A hand-pumped jack needs a valve that opens when someone tries to lift too much. This part is the seat for that valve's ball, deep inside the base. Depths are from the face of the valve boss, along its axis.

- Hole: 12.5 mm bore to 50 mm, then M8 × 1.25 to 61 mm.
- The pump's 6.4 mm passage crosses at 61.2 mm and must stay open.
- Ball: 4 mm, centre at 45.8 mm when shut, lifting 0.5 mm. It is dropped in from the mouth, out of reach.
- A spring holds the ball down with 278 N through a nose 4.5 mm across, which ends at 44.4 mm.
- The ball must lift at 73 MPa.
- No oil may pass around the seat.
- 50,000 a year, each opened many times in its life.

The spring and the opening pressure fix the throat: 278/73 = 3.8 mm², or 2.2 mm across. Drilled from the boss face into the base itself, so fine a hole would need a drill over twenty diameters long. In a separate seat it is only 10.5 mm long, and its edge can be hardened.

The seat is 23MnB4, cold headed with its funnel and socket, thread rolled, drilled and hardened. The 5 mm hexagon socket takes the key, then cages the 4 mm ball with half a millimetre each side. A funnel narrowing from 11 to 5 mm leads the ball in.

The 12 mm head crushes a 1 mm copper washer to seal the outside. Oil acting out to the washer's 11.5 mm rim pushes with at most 7.6 kN. Tightening to 16 N m clamps it with about 10 kN, so the drilled M8 thread carries about 10,000/32.8 = 305 MPa.

CAD program (OpenSCAD, mm):

```openscad
// Overload seat.

$fn = 96;

OVERLOAD_DEPTH = 50;
OVERLOAD_THROAT = 2.2;
SEAT_THREAD = 8;
SEAT_TOP = 41.5;
SEAT_END = 58;
SEAT_HEAD_D = 12;
SEAT_KEY = 5;
SEAT_FLOOR = 47.5;
FUNNEL_L = 3;
SEAT_WASHER_T = 1;

// The sketch of a round piece from its [diameter, z] corners.
module half_section(profile) {
    polygon([for (p = profile) [p[0] / 2, p[1]]]);
}

SEAT_SHOULDER = OVERLOAD_DEPTH - SEAT_WASHER_T;
FUNNEL = [
    [SEAT_KEY, SEAT_TOP + FUNNEL_L],
    [SEAT_HEAD_D - 1, SEAT_TOP]
];
SEAT = [
    [SEAT_HEAD_D - 0.4, SEAT_TOP],
    [SEAT_HEAD_D, SEAT_TOP + 0.4],
    [SEAT_HEAD_D, SEAT_SHOULDER],
    [SEAT_THREAD, SEAT_SHOULDER],
    [SEAT_THREAD, SEAT_END - 0.7],
    [SEAT_THREAD - 1.4, SEAT_END]
];

module key() {
    translate([0, 0, SEAT_TOP])
        cylinder(d = SEAT_KEY / cos(30), h = SEAT_FLOOR - SEAT_TOP, $fn = 6);
}

module seat() {
    difference() {
        rotate_extrude()
            half_section(concat(
                [[OVERLOAD_THROAT, SEAT_TOP + FUNNEL_L]],
                FUNNEL,
                SEAT,
                [[OVERLOAD_THROAT, SEAT_END]]
            ));
        key();
    }
}

seat();
```
